On each side of a quadcopter, the front and rear ducts stand 1.9 mm apart and must be tied together, above and below, by a flat link.

Take the craft's centre as datum, with x fore and aft and y outward.
- The link is screwed to each duct with two M2 screws: at x ±6.8, y 31.5, and at x ±4.1, y 54.9.
- Both ducts are open to the air within 34.9 mm of x ±40.8, y 47.3. The link may not reach into these circles.
- A knock on one duct sends up to 35 N into its neighbour through an upper and a lower link.
- One shape should serve above and below, left and right: 12,000 a year.
- Carbon-fibre laminate cannot be had.

The screws and the two air openings leave a shape like an hourglass. Ears of 2.3 mm radius surround the holes and end 0.3 mm outside the openings. Between them the sides curve in to a neck 9.2 mm wide, where the openings are 11.9 mm apart.

In a knock, 35 N is shared by two links with two screws each into the struck duct, so about 9 N per hole. On 2 x 1.5 mm that is 3 MPa of bearing pressure, which phenolic laminate of 1.5 mm takes without trouble.

The plate is symmetrical about its middle and flat on both faces, so one part fits all four places. It is routed from sheet. Hollows at both ends take away material between the ears that carries little.

The part in CadQuery (millimetres):

```python
"""Link plate."""

import math
import cadquery as cq

WHEELBASE, DIAGONAL_ANGLE = 125, 40.8
ROTOR_X = WHEELBASE / 2 * math.cos(math.radians(DIAGONAL_ANGLE))
ROTOR_Y = WHEELBASE / 2 * math.sin(math.radians(DIAGONAL_ANGLE))
LADDER_AIM = 41.7  # degrees from the cross axis; a duct's screw angles are counted from here
PLATE = 1.5
M2_CLEAR = 2.2
SCREW_R = 37.5
INNER_BOSS = 23.4
OUTER_BOSS = 60


def polar(r, angle, centre=(0, 0)):
    return (centre[0] + r * math.cos(math.radians(angle)), centre[1] + r * math.sin(math.radians(angle)))


def flange_screw(angle):
    """Where a flange screw of the duct at +x, +y stands, with x outward and y fore and aft. The plate is drawn with the two swapped, as in the brief."""
    return polar(SCREW_R, 180 + LADDER_AIM + angle, (ROTOR_X, ROTOR_Y))


def both_sides(*points):
    return [(side * x, y) for x, y in points for side in (1, -1)]


LINK_INNER, LINK_OUTER = flange_screw(INNER_BOSS), flange_screw(OUTER_BOSS)
EAR = 2.3
LINK_WAIST, LINK_NOTCHES = (22.6, 46, -18), ((0, 30.6, -3), (0, 57.9, -2.4))


def chain(circles):
    """The outline of a chain of circles and their tangents, given anticlockwise."""
    tangents = []
    for (x0, y0, r0), (x1, y1, r1) in zip(circles, circles[1:] + circles[:1]):
        outward = math.degrees(math.atan2(y1 - y0, x1 - x0) - math.acos((r0 - r1) / math.hypot(x1 - x0, y1 - y0)))
        tangents.append((polar(r0, outward, (x0, y0)), polar(r1, outward, (x1, y1))))
    outline = cq.Workplane("XY").moveTo(*tangents[0][0])
    for (_, end), (onward, _) in zip(tangents, tangents[1:] + tangents[:1]):
        outline = outline.lineTo(*end).tangentArcPoint(onward, relative=False)
    return outline.close()


def mirrored(half):
    """A whole outline from its half at +x."""
    return half + [(-x, *rest) for x, *rest in reversed(half) if x]


def plate(half, holes):
    return (
        chain(mirrored(half))
        .extrude(PLATE)
        .faces(">Z")
        .workplane(origin=(0, 0, 0))
        .pushPoints(holes)
        .hole(M2_CLEAR)
    )


inner, outer = LINK_INNER[::-1], LINK_OUTER[::-1]

result = plate([LINK_NOTCHES[0], (*inner, EAR), LINK_WAIST, (*outer, EAR), LINK_NOTCHES[1]], both_sides(inner, outer))
```
